- Axle for a planet wheel, fixed in a one-piece carrier. z = 0 is the carrier's front face.
- Front cheek: z 0 to 4, hole 9 mm H7, chamfered 0.3 mm at the window. Open window: z 4 to 21. Rear cheek: z 21 to 23.5, hole 12.5 mm; it is thin and can't be supported from inside.
- The wheel runs on a needle cage K 12 × 17 × 13 directly on this part, at 320 rpm for 15,000 hours.
- Radial load 1,590 N in the middle of the window, 3,180 N in a stop, reversing.
- Goes in from the rear with the wheel already in place. It must never creep out, and neither end may stand proud: another carrier turns 0.5 mm behind.
- Bearing play adds to the gearbox's backlash.
- Needed: 6,000 a year.

Because the needles roll straight on it, the pin is a bearing race: 100Cr6, turned, hardened and ground. The race is 11.99 mm, which leaves the needles 0.01 mm of play. Bending is no issue: even as a simple beam between the cheeks' middles, it sees 1,590 N × 20.25 mm / 4 / 169 mm³ = 48 MPa.

Three diameters let it enter from the rear. The race passes freely through the 12.5 mm hole. The stub, 9.035 mm h6, is pressed by 0.011 to 0.035 into the front cheek, and this fit keeps the pin from walking out. The shoulder between stub and race stops on that cheek, so the press needs no gauge.

The head is 12.51 mm. Its light 0.01 mm press only locates it, so the thin rear cheek isn't bent during fitting. Both ends finish 0.1 mm below the carrier's faces.

The model, in OpenSCAD:

```openscad
// Second pin.

$fn = 96;

EDGE = 0.2;  // broken edges at the seams
BREAK = 0.3;  // small chamfers
PIN_D = 12;
NEEDLE_PLAY = 0.01;  // within the play of G6 on h5, and taken off the pin
PIN_STUB_D = 9;
STUB_PRESS = 0.035;  // 9.035 h6 in 9 H7, tight by 0.011 to 0.035: this fit keeps the pin in. The race's shoulder stops on the front cheek
PIN_HEAD_D = 12.5;
HEAD_PRESS = 0.01;  // light, so that the thin rear cheek needs no support
PIN_SUNK = 0.1;  // its ends lie below the cheeks
PIN_RACE_D = PIN_D - NEEDLE_PLAY;
SECOND_CHEEK = 4;
SECOND_WINDOW = 17;
SECOND_BACK = 2.5;

// A planet pin, turned from its stub to its head; z = 0 is the front of its carrier.
module planet_pin(cheek, window, back) {
    stub = (PIN_STUB_D + STUB_PRESS) / 2;
    race = PIN_RACE_D / 2;
    head = (PIN_HEAD_D + HEAD_PRESS) / 2;
    end = cheek + window + back - PIN_SUNK;

    rotate_extrude()
        polygon([
            [0, PIN_SUNK],
            [stub - BREAK, PIN_SUNK],
            [stub, PIN_SUNK + BREAK],
            [stub, cheek - EDGE],
            [stub + EDGE, cheek],
            [race - BREAK, cheek],
            [race, cheek + BREAK],
            [race, cheek + window],
            [head, cheek + window + BREAK],
            [head, end - EDGE],
            [head - EDGE, end],
            [0, end]
        ]);
}

planet_pin(SECOND_CHEEK, SECOND_WINDOW, SECOND_BACK);
```
